This removable cover closes the side of a rail vehicle's skirt in front of a wheel, and a fitter takes it off to change that wheel. The opening is 450 mm long; measured from the rail's top, the cabinet above begins at 210 mm, and anything lower than 10 mm risks touching the rail. Four M5 nuts sit in folded tabs, 15 mm from each end of the opening, at heights of 40 and 170 mm, and may be up to 0.5 mm off. It carries no load beyond a knock from a shoe or a broom; the yearly number is 240.

With nothing to carry, a flat sheet is enough: 2 mm DC01, laser-cut and powder coated, stiff enough between screws 420 mm apart. Having no folds, the same piece fits the left and right sides, with either face outward.

It is 450 mm long and 194.5 mm high. The lower edge stays 15 mm above the rail, and the upper one leaves 0.5 mm to the cabinet so that the coated edges do not rub. The screw holes are 6.6 mm for M5, which gives 0.8 mm each way for tabs that are slightly out of place.

The lower edge runs straight through, without a notch. Nothing beside the panel needs one, and a notch 47 mm high would raise the gap over the rail from 15 to 62 mm, so that a hand could reach in to where the wheel runs on the rail.

CAD program (CadQuery, mm):

```python
"""Skirt panel. A side of the skirt. With it off and the corner jacked up, the wheel behind it is drawn off.

y runs along the opening from one end, z up from the floor; the rail's top is at z = 150.
"""

import cadquery as cq

LOOSE_M5 = 6.6  # where a welded or formed piece is screwed on
CAB_D = 450
SKIRT_Z = 165
SEAM_Z = 360
SKIN = 2
TAB_SCREW_Y = 15
TAB_SCREW_Z = (190, 320)

TAB_SCREWS = [(y, z) for y in (TAB_SCREW_Y, CAB_D - TAB_SCREW_Y) for z in TAB_SCREW_Z]

panel = (
    cq.Workplane("YZ", origin=(-SKIN / 2, 0, 0))
    .move(0, SKIRT_Z)
    .rect(CAB_D, SEAM_Z - 0.5 - SKIRT_Z, centered=False)
    .extrude(SKIN)
)
screw_holes = (
    cq.Workplane("YZ")
    .pushPoints(TAB_SCREWS)
    .circle(LOOSE_M5 / 2)
    .extrude(SKIN, both=True)
)

result = panel.cut(screw_holes)
```
